On an unpowered leg frame, each leg hangs from a ball joint beside the hip, and this part hangs the ball from a waist belt. The ball's centre is the datum. It is carried by a steel stub that points outward; the stub's shoulder is 15 mm inward of the ball, with a 12 mm neck behind it. The belt is 50 mm webbing, centred 58 mm above the ball, and lies against the wearer's side. A leg weighs 1.3 kg; take 100 N downward at the ball for brisk steps. Sweat and knocks are usual. The shop lasers and welds steel, and needs 120 a year.

A flat plate is enough, and steel lets the stub be welded in. I cut it from 3 mm S355 with a 12.2 mm hole for the neck, then powder-coat the welded pair against sweat.

The plate is an eye of 12 mm radius whose flanks run out to 52 mm at the top, which the rounded corners cut to 49 mm. The width spreads the pull over the webbing and keeps the leg from tilting the belt. Two 4.5 mm holes, 28 mm apart, lie on the belt's centre line.

The load acts 16.5 mm outside the plate's middle, so 100 N bends it with 1.65 N m. Even beside the 20 mm lightening hole, where 18 mm of width remain, that is 61 MPa. The upper corners have a 7 mm radius, since they lie near the wearer's waist.

CAD program (FreeCAD, mm):

```python
"""Hip hanger."""

import math
import FreeCAD as App
import Part
from FreeCAD import Vector

CLEAR = {3: 3.4, 4: 4.5, 5: 5.5, 6: 6.6}
HEEL_T = 3
BOSS_FACE = -15  # plate that carries a rod end, from the ball's middle
LIGHT_BELT_Z = 58
HANGER_SCREW = 14


def polar(r, angle):
    return r * math.cos(math.radians(angle)), r * math.sin(math.radians(angle))


def lobe(r, half, reach, x):
    """An eye of radius r whose flanks run up to a straight foot, reach away and twice half wide, in the YZ plane at x."""
    z, y = polar(r, math.degrees(math.atan2(half, reach) + math.acos(r / math.hypot(half, reach))))
    right, left = Vector(x, y, z), Vector(x, -y, z)
    flanks = Part.makePolygon([right, Vector(x, half, reach), Vector(x, -half, reach), left])
    eye = Part.Arc(left, Vector(x, 0, -r), right).toShape()
    return Part.Face(Part.Wire(flanks.Edges + [eye]))


def make_hip_hanger():
    back = BOSS_FACE - HEEL_T
    half, top = 26, LIGHT_BELT_Z + 14
    plate = lobe(12, half, top, back).extrude(Vector(HEEL_T, 0, 0))
    corners = [e for e in plate.Edges
               if abs(e.CenterOfMass.z - top) < 0.01 and abs(abs(e.CenterOfMass.y) - half) < 0.01]
    plate = plate.makeFillet(7, corners)

    holes = [
        Part.makeCylinder(r, HEEL_T + 2, Vector(back - 1, y, z), Vector(1, 0, 0))
        for r, y, z in (
            (6.1, 0, 0),
            (CLEAR[4] / 2, -HANGER_SCREW, LIGHT_BELT_Z),
            (CLEAR[4] / 2, HANGER_SCREW, LIGHT_BELT_Z),
            (10, 0, 36),
        )
    ]
    return plate.cut(holes)


result = make_hip_hanger()
Part.show(result)
```
